In the side frame of a rehabilitation chair, a level member carries the foot of a locking gas spring. Measured from its front end, which butts against a corner post 47 mm wide, the spring's anchor sits at 258.5 mm. The anchor has a 15.9 mm round spigot that crosses the member at mid-height. A 20 × 20 mm strut stands on top from 348.5 to 368.5 mm, where the member ends. The spring pushes or pulls with up to 2.5 kN, leaning aft by 7° with the seat up and 41° with it down, 43 mm to the inside of the member's centreline. The shop makes 200 a year for a painted, welded frame used indoors.

The load bends the bar between post and strut and also twists it, so a closed section suits: 25 × 25 × 2 mm square tube in S235, sawn square to 368.5 mm.

Taken as simply supported, with the force upright, the anchor point sees 2,500 N × 258.5 × 100 / 358.5 mm = 180 N m. With the hole counted out, the section modulus is about 1,120 mm³, which gives 161 MPa. Twist adds about 37 MPa of shear. At 41° the spring also bends the bar sideways, and an open hole would see about 210 MPa, close to the yield of 235; the welded spigot has to close it.

The only feature is a 16 mm hole through both side walls at 258.5 mm. The spigot can then be welded on both sides, and the top and bottom walls, which carry most of the bending, stay whole.

The part in build123d (millimetres):

```python
"""Lower bar, drawn upright: its front end is at z = 0, and its side walls face -x and +x."""

from math import radians, sin, tan
from build123d import *

def minus(a, b):
    return tuple(p - q for p, q in zip(a, b))


BAR = (25, 25, 2)
TUBE_R = 3
BAR_Z, BAR_REAR = 220, 80
LEG_Y = 312
POST_HALF = 23.5
BAR_FRONT = POST_HALF - LEG_Y
ANCHORS = [(-222, BAR_Z), (-30, BAR_Z)]
SLEEVE_D = 16


def outline(corners, datum=(0, 0)):
    """A face through corners (x, y) or (x, y, radius), measured from the datum."""
    points = [Vector(*minus(c[:2], datum)) for c in corners]
    rounds = []
    for k, p in enumerate(points):
        r = corners[k][2] if len(corners[k]) > 2 else 0
        a, b = (points[k - 1] - p).normalized(), (points[(k + 1) % len(points)] - p).normalized()
        half = radians(a.get_angle(b)) / 2
        rounds.append((p + a * (r / tan(half)), p + (a + b).normalized() * (r / sin(half) - r), p + b * (r / tan(half))) if r else (p,))
    edges = []
    for this, after in zip(rounds, rounds[1:] + rounds[:1]):
        edges += [Edge.make_three_point_arc(*this)] if len(this) == 3 else []
        edges += [Edge.make_line(this[-1], after[0])] if (this[-1] - after[0]).length > 1e-6 else []
    return Face(Wire(edges))


def rectangle(w, h, r=0):
    return [(-w / 2, -h / 2, r), (w / 2, -h / 2, r), (w / 2, h / 2, r), (-w / 2, h / 2, r)]


def slab(face, low, high, plane=Plane.XY, mode=Mode.ADD):
    """Extrudes a sketch on a plane between two levels."""
    extrude(plane.offset(low) * face, amount=high - low, dir=plane.z_dir, mode=mode)


def bore(d, points, low=-500, high=500, plane=Plane.XY, datum=(0, 0)):
    for p in points:
        slab(Pos(*minus(p, datum)) * Face(Wire.make_circle(d / 2)), low, high, plane, Mode.SUBTRACT)


def box_section(size):
    w, h, wall = size
    return Face(outline(rectangle(w, h, TUBE_R)).outer_wire(), [outline(rectangle(w - 2 * wall, h - 2 * wall, TUBE_R - wall)).outer_wire()])


def sawn(section, length, start=0, end=0):
    """A length of stock along z, with mitres about y."""
    with BuildPart() as tube:
        slab(section, -40, length + 40)
        split(bisect_by=Plane((0, 0, 0), z_dir=(-tan(radians(start)), 0, 1)), keep=Keep.TOP)
        split(bisect_by=Plane((0, 0, length), z_dir=(-tan(radians(end)), 0, 1)), keep=Keep.BOTTOM)
    return tube.part


BAR_L = BAR_REAR - BAR_FRONT

with BuildPart() as bar:
    add(sawn(box_section(BAR), BAR_L))
    bore(SLEEVE_D, [(0, ANCHORS[1][0] - BAR_FRONT)], plane=Plane.YZ)

result = bar.part
```
